This is the hand catch that holds a pool robot's lid to its tub, one on each flank. Datum is its hinge axis, with x outward and z up.

The tub offers two blind seats, 4.6 mm round, with inner faces 63 apart and bottoms 68.2 apart. Each is open downward through a mouth 3.8 wide. On the lid, two lips 11 long stand at ±28 along the axis. Their tops are at z 25.5 and span x −2.1 to +0.3. Two beads 12 long, at ±40, crest at x −6 and the same height, with a 25 degree ramp outside and 50 degrees inside.

When the flooded robot is yanked up, each catch carries 125 N, and it must not spring open. Wet fingers should open it with under 25 N, and it should then hang out of the way. The lid's recess is 116 long and starts at x −8.7; stay inside x +8. Expect sun and chlorine. 100,000 a year.

Carrying and staying shut are separate jobs, so I give them separate features on one ABS moulding.

Two stiff hooks, 8 wide and 3.2 thick at the root, lie on the lips. With 62 N at a lip's middle the root sees 62 × 3.9 / 13.7 = 18 MPa. The lips reach 0.3 past the hinge line, and there an opening hook would have to press down, so the load keeps it shut. That overlap is small and needs checking on mouldings.

Two thin detents, 10 wide and tapering from 1.3 to 0.9, snap over the beads. They lift 0.55, with strain below 1.5 %. I estimate 8 N to shut and 20 N to open.

The 4.4 mm pins have flats 3.9 apart. They pass the mouths with 0.1 of squeeze only when the latch stands about 45 degrees open, and at other angles they are caught. The paddle is 110 × 36, hollow behind for a fingertip. ABS ages in strong sun, so that needs a test.

The part in CadQuery (millimetres):

```python
"""Latch. About its hinge, which runs along y; the paddle faces +x."""

import math
import cadquery as cq

DRAFT = 1.0  # degrees, on bosses and walls
RIB_DRAFT = 0.6
HALF_WIDTH = 132.5
FLANK_R = 700
LIP_Z = 87
LATCH_X, LATCH_Z, LATCH_PIN_D = 126, 61.5, 4.4
LATCH_FLATS = 3.9
LATCH_ENTRY = 45
BAR_D = 7
BAR_HALF = 31
PADDLE_Z, PADDLE_HALF, PADDLE_HIGH, PADDLE_T, PADDLE_LEAN = 85.3, 55, 18, 2.6, 3
HOOK_Y, HOOK_REACH = (24, 32), 3.4
DETENT_Y, DETENT_X, DETENT_T, DETENT_BARB = (35, 45), 119.8, (1.3, 0.9), 0.8  # thickness at root and tip
OPEN_RAMP = 50


def slope(degrees):
    return math.tan(math.radians(degrees))


def oval(plane, half_width, half_length, nose_r, corner_r, flank_r):
    """Eight arcs that run into each other, on a workplane; the oval's length lies along its x."""
    nose, flank = half_length - nose_r, half_width - flank_r
    span, a, b = math.hypot(nose, flank), flank_r - corner_r, nose_r - corner_r
    # The headings at which the flank runs into the corner, and the corner into the nose
    side = math.atan2(nose, -flank) + math.copysign(math.acos((a * a + span * span - b * b) / (2 * a * span)), b)
    x, y = flank + a * math.cos(side), a * math.sin(side)
    end = math.atan2((y - nose) / b, x / b)
    half = [
        (flank, 0, flank_r, -side, side),
        (x, y, corner_r, side, end),
        (0, nose, nose_r, end, math.pi - end),
        (-x, y, corner_r, math.pi - end, math.pi - side),
    ]
    outline = plane.moveTo(-flank_r * math.sin(side), flank + flank_r * math.cos(side))
    for turn in (1, -1):
        for cx, cy, r, start, stop in half:
            middle, last = [
                (turn * (cy + r * math.sin(h)), turn * (cx + r * math.cos(h))) for h in ((start + stop) / 2, stop)
            ]
            outline = outline.threePointArc(middle, last)
    return outline.close()


def paddle_face(inset):
    """All that lies inboard of the paddle's face, which follows the flank and leans in; about the latch's hinge."""
    foot = PADDLE_Z - PADDLE_HIGH
    base = FLANK_R - inset + 30 * slope(PADDLE_LEAN)
    cone = cq.Solid.makeCone(base, base - 90 * slope(PADDLE_LEAN), 90, cq.Vector(0, 0, foot - 30))
    return (
        cq.Workplane(obj=cone)
        .rotate((0, 0, 0), (0, 0, 1), 180)
        .translate((HALF_WIDTH - FLANK_R - LATCH_X, 0, -LATCH_Z))
    )


def paddle_outline(x, inset):
    plane = cq.Workplane("YZ", origin=(x, 0, PADDLE_Z - LATCH_Z))
    return oval(plane, PADDLE_HIGH - inset, PADDLE_HALF - inset, 12 - inset, 38 - inset, 260 - inset)


def paddle_block(x0, x1, inset, draft):
    """The paddle's outline, drawn from x0 to x1 and narrowing by the draft."""
    wires = [paddle_outline(x0, inset).val(), paddle_outline(x1, inset + abs(x1 - x0) * slope(draft)).val()]
    return cq.Workplane(obj=cq.Solid.makeLoft(wires, True))


bead, lip_z = DETENT_X - LATCH_X, LIP_Z + 0.05 - LATCH_Z
latch = paddle_block(7, -5.5, 0, RIB_DRAFT).intersect(paddle_face(0)).faces(">X").edges().fillet(1.2)

# Behind the paddle only its two upper shoulders keep a rim; a finger goes in between them
below = (
    cq.Workplane("YZ", origin=(-7, 0, lip_z + 0.5 - 15))
    .rect(2 * PADDLE_HALF + 10, 30)
    .extrude(15, taper=DRAFT)
)
finger = (
    cq.Workplane("XY", origin=(0, 0, lip_z))
    .polyline([(-7, -43), (0.5, -32), (6, -5), (6, 5), (0.5, 32), (-7, 43)])
    .close()
    .extrude(25)
)
hollow = paddle_block(-7, 8, 2, DRAFT).union(below).union(finger).intersect(paddle_face(PADDLE_T))
latch = latch.cut(hollow)

# Web and bar, with a pin at each end; its flats pass the seat's mouth with 0.1 of squeeze
bar = (
    cq.Sketch()
    .circle(BAR_D / 2)
    .polygon([(0, 0), (3.3, -1), (5.6, 11), (3.2, 11), (0, BAR_D / 2), (0, 0)])
    .clean()
)
latch = latch.union(cq.Workplane("XZ", origin=(0, BAR_HALF, 0)).placeSketch(bar).extrude(2 * BAR_HALF))
pin = cq.Sketch().circle(LATCH_PIN_D / 2).rect(LATCH_FLATS, 2 * LATCH_PIN_D, LATCH_ENTRY, mode="i")
pin_half = BAR_HALF + 2.9
latch = latch.union(cq.Workplane("XZ", origin=(0, pin_half, 0)).placeSketch(pin).extrude(2 * pin_half))

# The bar is cored out from behind
latch = latch.cut(
    cq.Workplane("YZ", origin=(-4, 0, 0)).rarray(14.5, 1, 4, 1).rect(12.5, 2.8).extrude(5, taper=DRAFT)
)

# Two stiff hooks carry the tub, on lips that reach past the hinge's line. Two tapered detents lift 0.55 over their beads, with 1% of strain,
# and keep the latch shut: 8 N at the paddle's top shuts it, 20 N opens it
hook = (
    cq.Workplane("XZ", origin=(0, HOOK_Y[1], 0))
    .polyline([
        (3, lip_z - 0.03), (3, lip_z + 3.2), (-HOOK_REACH, lip_z + 2.7),
        (-HOOK_REACH, lip_z + 0.8), (1 - HOOK_REACH, lip_z + 0.02),
    ])
    .close()
    .extrude(HOOK_Y[1] - HOOK_Y[0])
)
barb, root, tip = bead - 0.1 - DETENT_BARB / slope(OPEN_RAMP), lip_z + DETENT_T[0], lip_z + DETENT_T[1]
detent = (
    cq.Sketch()
    .polygon([
        (1.6, lip_z), (3, lip_z - 1.4), (3, root + 1.4), (1.6, root), (barb - 1, tip), (barb - 1, lip_z - 0.2),
        (barb - 0.4, lip_z - DETENT_BARB), (barb, lip_z - DETENT_BARB), (bead - 0.1, lip_z), (1.6, lip_z),
    ])
    .vertices(">>X[-2]")
    .fillet(1.5)
    .reset()
)
drafted = (
    cq.Workplane(cq.Plane(origin=(3, 0, lip_z), xDir=(0, 1, 0), normal=(-1, 0, 0)))
    .moveTo(sum(HOOK_Y) / 2, 0)
    .rect(HOOK_Y[1] - HOOK_Y[0] - 0.02, 10)
    .moveTo(sum(DETENT_Y) / 2, 0)
    .rect(DETENT_Y[1] - DETENT_Y[0] - 0.02, 10)
    .extrude(12, taper=RIB_DRAFT)
)
catches = (
    cq.Workplane("XZ", origin=(0, DETENT_Y[1], 0))
    .placeSketch(detent)
    .extrude(DETENT_Y[1] - DETENT_Y[0])
    .union(hook)
    .intersect(drafted)
)
latch = latch.union(catches).union(catches.mirror("XZ"))

# Arrow that points up to the edge where a finger pulls; the paddle then swings out and down
arrow_r = 5 / math.sqrt(3)
arrow = (
    cq.Workplane("YZ", origin=(0, 0, PADDLE_Z + 12 - LATCH_Z))
    .polyline([(-2.5, -arrow_r / 2), (2.5, -arrow_r / 2), (0, arrow_r)])
    .close()
    .extrude(10)
    .cut(paddle_face(0.4))
)
latch = latch.cut(arrow)

result = latch
```
